Seal the screw cap of a drone's spray tank. The cap has a plain bore of 108 mm under its roof, above a thread with a smaller crest. The neck's end face reaches from 88 to 105 mm in diameter, and a strainer's flange, 94 mm across and 1.2 mm high, lies on it. The cap is drawn with roof and face 2.0 mm apart, but it has no stop there: it is screwed down by hand until the seal holds it. The liquids include concentrates with aromatic solvents. There is almost no pressure, but the tank tilts and splashes in flight. The seal must stay in the cap when that is taken off, dozens of times a day. Requirement: 4,000 a year.

Aromatic solvents swell EPDM and many other rubbers, so I choose FKM and accept its price on a small piece.

The faces are flat and the pressure is low, so a flat ring is enough, and it can be cut from sheet without a mould. It is 2.4 mm thick. In the drawn gap of 2.0 mm it would give 0.4 mm, or 17%, which is more than a hand can tighten. Even FKM of 60 Shore A, with a modulus of about 3.6 MPa, takes at least 0.17 × 3.6 MPa × 1,570 mm² = 960 N on the band that bears, and more as roof and neck keep the rubber from spreading. With friction of 0.2 in the thread and 0.3 under the ring, both some 50 mm from the axis, that is 24 N m or more, and a hand gives about 10 N m. These press with 400 N, or 0.25 MPa, so the ring gives 7% at most, or 0.17 mm, and the cap stops at least 2.2 mm above the neck. That pressure is far above the liquid's, but the ring can follow only so much unevenness. The sheet must therefore be no harder than 60 Shore A, and the first moulded caps and necks must be tried for leaks with the tank tilted.

Its outside is 108.2 mm, 0.2 mm more than the cap's bore. The ring is thus held lightly under the roof, with the thread below it as a second guard, and doesn't fall out when the cap is off. The inside is 95 mm, which leaves 0.5 mm all round the strainer's flange. It bears on the neck from 95 to 105 mm, a band 5 mm wide.

CAD program (FreeCAD, mm):

```python
"""Cap seal."""

import FreeCAD as App
import Part
from FreeCAD import Vector

NECK_D = 108
NECK_MOUTH = 88
SEAL_T = 2.4
SUMP_D = 64
SUMP_MOUTH = 42


def seal(outer, inner):
    ring = Part.makeCylinder(outer / 2, SEAL_T)
    return ring.cut(Part.makeCylinder(inner / 2, SEAL_T))


SEALS = {"cap": (NECK_D + 0.2, NECK_MOUTH + 7), "sump": (SUMP_D + 0.2, SUMP_MOUTH + 5)}

result = seal(*SEALS["cap"])
Part.show(result)
```
